This part joins a transformer's buried secondary winding to a meter cable. It carries 5 A continuously and is cast into an epoxy body. Each unit has two: 10,000 a year.

Datum is the front face, where the cable lug lies. The lug has a 6.4 mm hole and is held by an M6 x 1 screw that enters 8.8 mm at most, tightened to 2.5 N m. The epoxy surface is 1.5 mm behind the datum, so that the lug bears on this part alone. During casting those 1.5 mm sit in a close-fitting seat of the mould, and a screw from the front holds the part there.

The winding's end is 1.4 mm copper wire. It arrives from behind on the part's axis, is soldered before casting, and its tip lies 19 mm behind the datum. No resin may reach the thread, and no screw may reach the wire. Up to 25 mm of depth is free.

Brass solders well, conducts and can be tapped cleanly, so the insert is turned from free-cutting bar.

It is 10 mm across, which leaves a ring of brass round the lug's 6.4 mm hole. The M6 thread is blind: 12.5 mm tapped and 14.5 mm drilled, against 8.8 mm of screw. The drill's point ends at 16 mm, and 2.5 mm of solid brass separates it from the wire's bore. Resin can't come in from behind and a long screw can't reach the wire.

The main body is 18 mm long. Behind it stands a 4 mm solder cup with a 1.5 mm bore, 3 mm deep, so the wire's tip sits at 19 mm. The thin cup is easier to heat than a bore in the main body would be.

A groove 3 mm wide and 8.4 mm across locks the insert against pull. The knurled outside takes the tightening torque: 2,500 N mm over about 420 mm² at 5 mm radius is 1.2 MPa.

The model, in build123d:

```python
"""Terminal insert."""

from math import radians, tan
from build123d import *

INSERT_CHAMFER = 0.3
TERMINAL_D = 6
TERMINAL_PITCH = 1
POST_D, POST_L, POST_NECK, POST_GROOVES = 10, 18, 8.4, [(10, 13)]  # terminal insert
POST_THREAD, POST_DRILLED, DRILL_POINT = 12.5, 14.5, 118  # the last 2.5 of the thread are the tap's lead
CUP_D, CUP_L, CUP_BORE, CUP_DEPTH = 4, 4, 1.5, 3  # solder cup


def grooved(diameter, length, neck, grooves):
    """The outside of an insert, from its face down."""
    # The knurl on its collars is drawn plain
    with BuildPart() as part:
        with BuildSketch(Plane.XZ):
            Rectangle(diameter / 2, length, align=(Align.MIN, Align.MAX))
            for start, end in grooves:
                with Locations((diameter / 2, -start)):
                    Rectangle((diameter - neck) / 2, end - start, align=Align.MAX, mode=Mode.SUBTRACT)
        revolve(axis=Axis.Z)
    return part.part


def post_blank():
    """A terminal insert before it is drilled."""
    with BuildPart() as part:
        add(grooved(POST_D, POST_L, POST_NECK, POST_GROOVES))
        chamfer(part.edges().sort_by(Axis.Z)[-1], INSERT_CHAMFER)
        with BuildSketch(Plane.XY.offset(-POST_L)):
            Circle(CUP_D / 2)
        extrude(amount=-CUP_L)
    return part.part


core_r, cone = (TERMINAL_D - TERMINAL_PITCH) / 2, tan(radians(DRILL_POINT / 2))
cup_r, end = CUP_BORE / 2, -POST_L - CUP_L
with BuildPart() as insert:
    add(post_blank())
    with BuildSketch(Plane.XZ):
        Polygon((0, 0), (0, -POST_DRILLED - core_r / cone), (core_r, -POST_DRILLED), (core_r, 0), align=None)
        Polygon((0, end), (cup_r, end), (cup_r, end + CUP_DEPTH), (0, end + CUP_DEPTH + cup_r / cone), align=None)
    revolve(axis=Axis.Z, mode=Mode.SUBTRACT)
    Hole(TERMINAL_D / 2, POST_THREAD)

result = insert.part
```
